- Back and closure of a soft carrying case for a round pocket compass. Datum: centre of the case's round end, on its underside; x toward the mouth, z up.
- Side wall: follows a 43 mm radius round the closed end, then runs straight, 86 mm apart outside.
- Front panel: top face at z = 32, ending at x = 37.
- Compass: its button reaches x = 48 at z = 9.
- Loop on the front panel at x = 6.5 to 17.5: passes a strap 2 mm thick and 21 mm wide.
- Closing stud: on the round end at z = 16, with a 4.6 mm neck, 2 mm long, and a 6.4 mm ball. The neck starts 2 mm off the wall.
- Must hold 250 g with the mouth down, and open by hand.
- Pocket and belt wear; 2,000 a year, no moulds.

One piece of 2 mm leather makes back, flap and strap, so no seam crosses the fold that bends at every opening. It is cut on a steel-rule die and folded over a last.

The button stands 11 mm beyond the front panel's edge, so a flap folded straight there would press on it. The back therefore runs on to x = 42, turns up round a 10 mm inner radius and slopes back at 50° to the front panel. Inside, the bulge reaches x = 52.

Over the front, the flap narrows from 86 to 21 mm before it reaches the loop. The strap then turns down the round end and stops 4 mm above the underside.

Its buttonhole is 4.7 mm wide and 6.7 mm long, with the lower end on the stud, since the strap pulls upward. Its edge measures 18.8 mm against 20.1 mm round the ball, so the leather stretches about 7% to pass and then closes on the neck.

With a plain back, the case couldn't be worn on a belt. A belt loop is therefore sewn to the back's outside while the leather is still flat: a strip of the same leather, 70 mm long and 25 mm wide, running along x so that the mouth is up. It ends at x = 35, 7 mm short of the bulge, to leave the flap free to bend.

The loop has 64 mm of strip between seams 60 mm apart, to pass a belt of 40 x 4 mm. Over the belt and down to seams 10 mm beyond its edges, the strip takes up 62 mm. Empty, the loop stands 11 mm off the back.

CAD program (FreeCAD, mm):

```python
"""Case back. The back panel, which folds over the mouth as the flap and narrows to the strap, with the belt loop sewn on."""

import FreeCAD as App
import Part
from FreeCAD import Vector
from math import cos, radians, sin

HIDE, POUCH_R, POUCH_L, POUCH_H = 2, 43, 37, 32
FOLD_R, STRAP_W, STRAP_DROP, STRAP_CORNER, TAPER_X = 3, 21, 26, 8, 20
FLAP_SLOPE, BULGE_R = 50, 10  # the flap bellies out over the compass's button
STRAP_HOLE, STRAP_SLOT = 4.7, 2
STUD_Z = 16
BELT_LOOP_X, BELT_LOOP_W, BELT_LOOP_FOOT = -31, 25, 3  # each foot runs from a seam to the strip's end
BELT_LOOP_RAMP, BELT_LOOP_ARCH = 35.4, 41.8  # 64 mm of strip between seams 60 mm apart
SEWN_IN = 0.2  # the stitches draw the feet into the back


def polar(length, angle):
    """Vector in the side view, at an angle in degrees from x towards z."""
    return Vector(length * cos(radians(angle)), 0, length * sin(radians(angle)))


def bent(x, z, run, thick, width):
    """Strip from (x, z) along x, centred on y = 0: straight lengths and (angle, inner radius) bends, to the left if positive."""
    point = Vector(x, -width / 2, z)
    edges = []
    way = 0
    # out along the outer face, then back along the inner one
    for steps, turn, extra in ((run, 1, thick), (run[::-1], -1, 0)):
        for step in steps:
            if isinstance(step, tuple):
                angle, radius = step
                radius += extra if angle > 0 else thick - extra
                middle = point + polar(2 * radius * sin(radians(abs(angle) / 4)), way + turn * angle / 4)
                end = point + polar(2 * radius * sin(radians(abs(angle) / 2)), way + turn * angle / 2)
                edges.append(Part.Arc(point, middle, end).toShape())
                way += turn * angle
            else:
                end = point + polar(step, way)
                edges.append(Part.LineSegment(point, end).toShape())
            point = end
        end = point + polar(thick, way + 90)
        edges.append(Part.LineSegment(point, end).toShape())
        point = end
        way += 180
    return Part.Face(Part.Wire(edges)).extrude(Vector(0, width, 0))


SLOPE = radians(FLAP_SLOPE)
FLAP_L = (POUCH_H - HIDE - (BULGE_R + FOLD_R) - (BULGE_R - FOLD_R) * cos(SLOPE)) / sin(SLOPE)
BULGE_X = POUCH_L + FLAP_L * cos(SLOPE) - (BULGE_R - FOLD_R) * sin(SLOPE)
BACK_RUN = [BULGE_X, (180 - FLAP_SLOPE, BULGE_R), FLAP_L, (FLAP_SLOPE, FOLD_R), POUCH_L + POUCH_R, (90, HIDE), STRAP_DROP]


def flap_side():
    """One edge of the flap in plan, from the fold to the strap."""
    return [(POUCH_L, POUCH_R), (POUCH_L - 3, POUCH_R - 4), (TAPER_X + 3, STRAP_W / 2 + 4), (TAPER_X - 2, STRAP_W / 2)]


back = bent(0, 0, BACK_RUN, HIDE, 2 * POUCH_R)

# round end of the back panel
round_end = Part.makeCylinder(POUCH_R, HIDE, Vector(0, 0, 0), Vector(0, 0, 1), 180)
back = back.fuse(round_end.rotated(Vector(0, 0, 0), Vector(0, 0, 1), 90))

# flap narrowing to the strap
outline = flap_side()[::-1] + [(-2 * POUCH_R, POUCH_R), (-2 * POUCH_R, STRAP_W / 2)]
points = [Vector(x, y, HIDE) for x, y in outline]
beside_flap = Part.Face(Part.makePolygon(points + points[:1])).extrude(Vector(0, 0, 2 * POUCH_H))
back = back.cut(beside_flap).cut(beside_flap.mirror(Vector(0, 0, 0), Vector(0, 1, 0)))

# corners of the strap's end
strap_corners = [
    e for e in back.Edges
    if e.BoundBox.XMax < -POUCH_R - HIDE / 2 and e.BoundBox.YLength < 0.1 and e.BoundBox.ZLength < 0.1
]
back = back.makeFillet(STRAP_CORNER, strap_corners)

r = STRAP_HOLE / 2
low, high = STUD_Z, STUD_Z + STRAP_SLOT
slot = Part.Wire([
    Part.LineSegment(Vector(0, r, low), Vector(0, r, high)).toShape(),
    Part.Arc(Vector(0, r, high), Vector(0, 0, high + r), Vector(0, -r, high)).toShape(),
    Part.LineSegment(Vector(0, -r, high), Vector(0, -r, low)).toShape(),
    Part.Arc(Vector(0, -r, low), Vector(0, 0, low - r), Vector(0, r, low)).toShape(),
])
buttonhole = Part.Face(slot).extrude(Vector(-2 * POUCH_R, 0, 0))
back = back.cut(buttonhole)

# belt loop, a separate strip sewn to the outside
BELT_LOOP_RUN = [BELT_LOOP_FOOT, (-BELT_LOOP_RAMP, 4 * HIDE), (2 * BELT_LOOP_RAMP, BELT_LOOP_ARCH), (-BELT_LOOP_RAMP, 4 * HIDE), BELT_LOOP_FOOT]
belt_loop = bent(BELT_LOOP_X, SEWN_IN - HIDE, BELT_LOOP_RUN, HIDE, BELT_LOOP_W)
back = back.fuse(belt_loop).removeSplitter()

result = back
Part.show(result)
```
